A screen arm is clamped to the desk's edge by a vertical M10 screw that pushes up under the desktop, and this part holds that screw. It fixes to the front face of an upright steel leg, 74 mm wide and 6.35 mm thick, which has 6.6 mm clearance holes for two M6 screws, 30 mm apart. There are two such pairs, 40 mm apart in height, the lower one 13 mm above the leg's end, and the part must move between them to suit the desk. The screw's axis is 26.6 mm in front of the leg's face, midway between the holes, and crosses the part 25 mm below the M6 screws. The screw pushes with 2 kN. Above it a 40 × 30 mm pressure disc comes down close to the part when the desk is thick, and a 56 mm knob turns below. We need 200,000 a year for indoor use.

The screw's reaction bends the part downward, with 2,000 N × 23.5 mm = 47 N m at the middle of an upright leg. A simple L bent from plate carries this. In S355, 56 mm wide and 6.35 mm thick, the bend sees 47,000 / 376 = 125 MPa; 4 mm plate would come to about 330 MPa, too near the 355 MPa yield.

A progressive die cuts and bends it, with an 11 mm inside radius, and it is painted. The leg rises 35 mm and has two tapped M6 holes, so it can be moved with only a key. Its flat starts 11 mm above the level arm, 14 mm below the screws, but at the lower pair the steel leg ends after 13 mm. That lever gives 2,000 N × 26.6 / 13 / 2, about 2.05 kN of pull in each screw.

For the clamp screw I open a 12.6 mm hole after bending, to locate an M10 weld nut on the upper face. There the load presses the nut on to the plate and not off its weld. The front corners are rounded to 8 mm.

CAD program (FreeCAD, mm):

```python
"""Clamp jaw. The origin lies on the level arm's upper face, 29.65 mm in front of the face that the part fixes to; x points to that face, z up."""

import math

import FreeCAD as App
import Part
from FreeCAD import Vector

BASE_REAR = 36
CLAMP_T = 6.35
CLAMP_R = 11
JAW_LEG = 35
JAW_SCREW_Z = 25
JAW_SCREW_Y = 15
JAW_HALF = 28
JAW_FRONT = -12
CLAMP_X = 3
WELD_NUTS = {8: (14, 6.5, 10.5, 0.9), 10: (17, 8, 12.5, 1.15)}  # DIN 929: flats, height, pilot and its height


def angle_bracket(front, leg, half, corner):
    """An L of clamp plate: front is the end of its level arm, leg the top of its upright; corner (x, z) is the outside."""
    (x, z), t = corner, CLAMP_T
    bend_x, bend_z = x - t - CLAMP_R, z + t + CLAMP_R

    def point(px, pz):
        return Vector(px, -half, pz)

    def bend_middle(r):
        return point(bend_x + r * math.sqrt(0.5), bend_z - r * math.sqrt(0.5))

    edges = [
        Part.LineSegment(point(front, z), point(bend_x, z)).toShape(),
        Part.Arc(point(bend_x, z), bend_middle(CLAMP_R + t), point(x, bend_z)).toShape(),
        Part.LineSegment(point(x, bend_z), point(x, leg)).toShape(),
        Part.LineSegment(point(x, leg), point(x - t, leg)).toShape(),
        Part.LineSegment(point(x - t, leg), point(x - t, bend_z)).toShape(),
        Part.Arc(point(x - t, bend_z), bend_middle(CLAMP_R), point(bend_x, z + t)).toShape(),
        Part.LineSegment(point(bend_x, z + t), point(front, z + t)).toShape(),
        Part.LineSegment(point(front, z + t), point(front, z)).toShape(),
    ]
    return Part.Face(Part.Wire(edges)).extrude(Vector(0, 2 * half, 0))


def weld_nut_hole(d):
    return WELD_NUTS[d][2] + 0.1


def side_edges(shape):
    """The edges that keep to one y."""
    return [e for e in shape.Edges if abs(e.Vertexes[0].Y - e.Vertexes[-1].Y) < 1e-4]


jaw = angle_bracket(JAW_FRONT, JAW_LEG, JAW_HALF, (BASE_REAR - CLAMP_T, -CLAMP_T))
front_corners = [e for e in side_edges(jaw) if all(abs(v.X - JAW_FRONT) < 1e-4 for v in e.Vertexes)]
jaw = jaw.makeFillet(8, front_corners)
top_corners = [e for e in side_edges(jaw) if all(abs(v.Z - JAW_LEG) < 1e-4 for v in e.Vertexes)]
jaw = jaw.makeFillet(6, top_corners)

holes = [Part.makeCylinder(weld_nut_hole(10) / 2, CLAMP_T + 2, Vector(CLAMP_X, 0, -CLAMP_T - 1))]
for y in (-JAW_SCREW_Y, JAW_SCREW_Y):
    holes.append(
        Part.makeCylinder(
            6 / 2, CLAMP_T + 2, Vector(BASE_REAR - 2 * CLAMP_T - 1, y, JAW_SCREW_Z), Vector(1, 0, 0)
        )
    )
jaw = jaw.cut(holes)

result = jaw
Part.show(result)
```
